Outer skin for the cup of a moxa robot, 200 a year. Inside smoulders an ember, behind a metal shield and a sleeve of ceramic fibre 105 mm across. The skin is what therapists touch and patients see from close by, so it must not catch fire, and it should look light and smooth.

Heights are down from the top of the cup's metal neck. At 28 the skin meets a ring 132 mm across and should continue it flush; a spigot of 125.7 mm reaches from there to 36. At the bottom a metal mouth piece comes through, 100 mm across, with a lip of 113 mm whose upper face is at 112. The fibre sleeve needs something to stand on at 108.7. The skin carries no other weight. Any tooling must be simple, without side cores.

Flame-retardant polycarbonate is tough and doesn't feed a fire, and moulding gives the smooth skin. The wall is 3 mm throughout, so it cools evenly.

From 132 mm at the ring it runs nearly straight to a height of 42, then bends with a 60 mm radius into a cone that ends at 114 mm, just over the lip. Everything narrows toward the mouth: the cavity draws off downward and the core upward, with no side cores. The short straight part has draft as well.

At the top the 126 mm bore slips over the spigot and is bonded there. At the bottom a 3 mm ledge turns inward to 100.4 mm. The fibre sleeve stands on it, and the mouth piece passes with 0.2 mm all round. The ledge ends 0.3 mm above the lip, so the skin is not squeezed when the mouth piece is drawn up.

The model, in CadQuery:

```python
"""Cup shell."""

import cadquery as cq

CUP_D = 132
MOUTH_D = 114
MOUTH_Z = -114
CONE_Z = -42
SHELL_WALL = 3
CLAMP_HEIGHT = 28
RIM_D = 100
RIM_LIP = (113, 2)
SHELL_Z = MOUTH_Z + RIM_LIP[1] + 0.3


def make_cup_shell():
    ledge, wall, draft, bore = SHELL_Z + SHELL_WALL, 2 * SHELL_WALL, 0.3, RIM_D + 0.4
    outer_bend = ((CUP_D - draft) / 2, CONE_Z)
    outer_mouth = (MOUTH_D / 2, SHELL_Z)
    inner_mouth = ((MOUTH_D - wall + 0.7) / 2, ledge)
    inner_bend = ((CUP_D - wall - draft) / 2, CONE_Z)
    outline = [
        ((CUP_D - wall) / 2, -CLAMP_HEIGHT),
        (CUP_D / 2, -CLAMP_HEIGHT),
        outer_bend,
        outer_mouth,
        (bore / 2, SHELL_Z),
        ((bore + 0.1) / 2, ledge),
        inner_mouth,
        inner_bend,
    ]

    # The half section, in (r, z)
    section = cq.Sketch().polygon(outline + outline[:1])
    for (r, z), radius in [(outer_bend, 60), (outer_mouth, 1), (inner_mouth, 1), (inner_bend, 57)]:
        section = section.reset().vertices(cq.selectors.NearestToPointSelector((r, z, 0))).fillet(radius)

    return cq.Workplane("XZ").placeSketch(section.reset()).revolve(360, (0, 0, 0), (0, 1, 0))


result = make_cup_shell()
```
